In a robot slide, something has to tie the ball nut to the carriage. It also strikes the end buffers and trips the limit sensors. 60 a year.

Datum: the screw's axis and the nut's flange face, in mm.
- Nut: barrel 28 across, four M5 screws on a 38 circle at 45°.
- Carriage: its flat underside lies 23 above the axis, with M6 screws from above at 10 and 30 from the flange, 38 to each side; they reach 7.5 into the block.
- Buffers: 25 across, 46 to one side, 4 above the axis; the two buffers meet faces 40 apart.
- Sensors: 53 to the other side, top face 6 below the axis, range 4 on steel.
- Room: a channel 70 wide with its floor 25 below the axis; beside it the bed lies 14 below. Guide blocks begin 61 to each side.

The thrust peaks at 2.1 kN.

One T-shaped block does all three jobs. Its body is 56 mm wide and goes 22 mm below the axis, 3 mm clear of the channel's floor. Its wings spread to 114 mm, 4 mm short of the guide blocks. One wing meets the buffers with its end faces, so the block is 40 mm long. The other passes 1 mm above the sensors. That gap is small on purpose, since aluminium cuts an inductive sensor's range to less than half.

The thrust acts 23 mm below the carriage and tips the block with 2.1 kN · 23 mm = 48 N m. Two M6 screws 30 mm from the far edge take 48/(2·0.030) = 0.8 kN each, which the 7.5 mm of thread that they engage in 6061-T6 holds easily. The holes are threaded 13 mm deep, so the screws can't bottom.

The bore is 28.04 mm, so the nut is centred and its four M5 screws only clamp. The block is milled in three set-ups, and generous radii under the wings keep that corner from being a notch.

CAD program (CadQuery, mm):

```python
"""Nut block. The origin is on the screw's axis, in the nut's flange face; z runs along the screw into the block, and y points up to the carriage."""

import cadquery as cq

PITCH = {3: 0.5, 4: 0.7, 5: 0.8, 6: 1, 8: 1.25, 10: 1.5, 12: 1, 16: 2, 22: 1, 24: 1, 40: 1.5}
PILOT_PLAY = 0.04  # on the diameter of a pilot
FRAME_Z1 = 605
DECK_T = 20
DECK_Z = FRAME_Z1 + DECK_T
BED_T = 40
CHANNEL_Z = 32
RAIL_Z = DECK_Z + BED_T
BLOCK_H = 40
CARRIAGE_Z = RAIL_Z + BLOCK_H
SUPPORT_H = 25
SCREW_Z = DECK_Z + CHANNEL_Z + SUPPORT_H
NUT_X = 90
NUT_D = 28
NUT_PCD = 38
NUT_BLOCK_L, NUT_BLOCK_W, NUT_WING, NUT_BLOCK_DOWN, NUT_WING_DOWN = 40, 56, 114, 22, 5
NUT_BLOCK_SCREWS = [(NUT_X + x, y) for x in (10, 30) for y in (-38, 38)]


def tap_drill(m):
    return round((m - PITCH[m]) * 10 + 0.01) / 10


def drill_depth(m, thread):
    return thread + 2 * PITCH[m] + 0.5


def tapped(places, m, thread):
    """Blind tapped holes, each from its place down its -z."""
    core, deep = tap_drill(m), drill_depth(m, thread)
    hole = (
        cq.Workplane("XZ")
        .polyline([
            (0, 0),
            (m / 2, 0),
            (m / 2, -thread),
            (core / 2, -thread),
            (core / 2, -deep),
            (0, -deep - 0.3 * core),
        ])
        .close()
        .revolve(360, (0, 0, 0), (0, 1, 0))
        .val()
    )
    return places.eachpoint(lambda loc: hole.moved(loc), True)


NUT_BLOCK_UP = CARRIAGE_Z - SCREW_Z
NUT_HOLES = cq.Workplane(cq.Plane((0, 0, 0), (1, 0, 0), (0, 0, -1))).polarArray(NUT_PCD / 2, 45, 360, 4)
NUT_BLOCK_SEATS = cq.Workplane("ZX", origin=(0, NUT_BLOCK_UP, 0)).pushPoints(
    [(x - NUT_X, y) for x, y in NUT_BLOCK_SCREWS]
)


def nut_block_plan():
    w, wing = NUT_BLOCK_W / 2, NUT_WING / 2
    half = [(w, -NUT_BLOCK_DOWN), (w, -NUT_WING_DOWN), (wing, -NUT_WING_DOWN), (wing, NUT_BLOCK_UP)]
    return cq.Workplane("XY").polyline(half + [(-x, y) for x, y in half[::-1]]).close()


def under_wing(edge):
    """Whether an edge is in the corner between the body and a wing."""
    c = edge.Center()
    return abs(abs(c.x) - NUT_BLOCK_W / 2) < 0.01 and abs(c.y + NUT_WING_DOWN) < 0.01


block = (
    nut_block_plan()
    .extrude(NUT_BLOCK_L)
    .edges("|Z").filter(under_wing).fillet(8)
    # bottom corners
    .edges("|Z and <Y").fillet(2)
    # wing tips
    .edges("|Z and (<X or >X)").fillet(1)
    .cut(cq.Workplane("XY").circle((NUT_D + PILOT_PLAY) / 2).extrude(NUT_BLOCK_L))
    .cut(tapped(NUT_HOLES, 5, 12))
    .cut(tapped(NUT_BLOCK_SEATS, 6, 13))
)

result = block
```
